A voltage test point on an earthed rubber housing has a metal terminal whose head must stand 5.5 mm clear of the housing's neck; this part holds it there and insulates it at about 2 kV. The neck is 29 mm outside and 24 mm inside. The terminal has a 29 mm head, below it a spigot 22.88 mm across and 2.5 mm long, and at its inner end a 20 mm foot that has to pass through. A rubber cap slides over the head, this part and the neck; its inner rib, 26.2 mm across and 2.5 mm wide, must catch directly under the terminal's head. Rubber is injected behind the joint and must not leak out through it. Yearly need: 100,000.

The ring has to stay round under a press fit and the pressure of the injected rubber, and it has to insulate. Glass-filled nylon does both, and injection moulding suits the number. Nylon takes up water, so the test point should also be tried after soaking.

A spigot, 24 mm across and 2.5 mm long, sits in the neck, and a 29 mm shoulder rests on the neck's end. The bore is 20.4 mm, which passes the foot with 0.2 mm a side. The seat above it is 22.8 mm, 0.08 mm under the terminal's spigot, so the press fit keeps rubber from getting under the head.

For the cap's rib, the outside steps down to 26.2 mm over the last 2.5 mm. The terminal's head closes that step into a groove, so the ring itself has no undercut and comes out of a plain two-plate mould, parted at the shoulder. The gates sit on the spigot's end, where the rubber buries them.

The part in FreeCAD (millimetres):

```python
"""Test ring."""

import FreeCAD as App
import Part
from FreeCAD import Vector
import math

TEST_R = 14.5
TEST_BORE_R = 12
RING_L, RING_SPIGOT, RING_FLOOR, RING_BORE_R, RING_SEAT_R, RING_ROUND = 5.5, 2.5, 2.2, 10.2, 11.4, 0.5
GROOVE_R = 13.1
GROOVE_W = 2.5
SPIGOT_LEAD = 0.4


def outline(*corners):
    """A face in XZ through the corners (u, v), or (u, v, radius) where they are rounded; the first is sharp."""
    points = [Vector(c[0], 0, c[1]) for c in corners]
    edges = []
    start = points[0]
    for i in range(1, len(corners)):
        corner = points[i]
        radius = corners[i][2:]
        if not radius:
            edges.append(Part.LineSegment(start, corner).toShape())
            start = corner
            continue
        r = radius[0]
        back = (points[i - 1] - corner).normalize()
        ahead = (points[(i + 1) % len(points)] - corner).normalize()
        half = back.getAngle(ahead) / 2
        inward = (back + ahead).normalize()
        arc_start = corner + back * (r / math.tan(half))
        arc_mid = corner + inward * (r / math.sin(half) - r)
        arc_end = corner + ahead * (r / math.tan(half))
        edges.append(Part.LineSegment(start, arc_start).toShape())
        edges.append(Part.Arc(arc_start, arc_mid, arc_end).toShape())
        start = arc_end
    edges.append(Part.LineSegment(start, points[0]).toShape())
    return Part.Face(Part.Wire(edges))


draft, step = 0.06, RING_L - GROOVE_W
profile = outline((RING_BORE_R, -RING_SPIGOT), (TEST_BORE_R - SPIGOT_LEAD, -RING_SPIGOT),
                  (TEST_BORE_R, SPIGOT_LEAD - RING_SPIGOT), (TEST_BORE_R, 0, RING_ROUND),
                  (TEST_R, 0), (TEST_R - draft, step, RING_ROUND), (GROOVE_R + draft, step, RING_ROUND),
                  (GROOVE_R, RING_L), (RING_SEAT_R, RING_L), (RING_SEAT_R, RING_FLOOR, RING_ROUND),
                  (RING_BORE_R + draft, RING_FLOOR, RING_ROUND))

result = profile.revolve(Vector(0, 0, 0), Vector(0, 0, 1), 360)
Part.show(result)
```
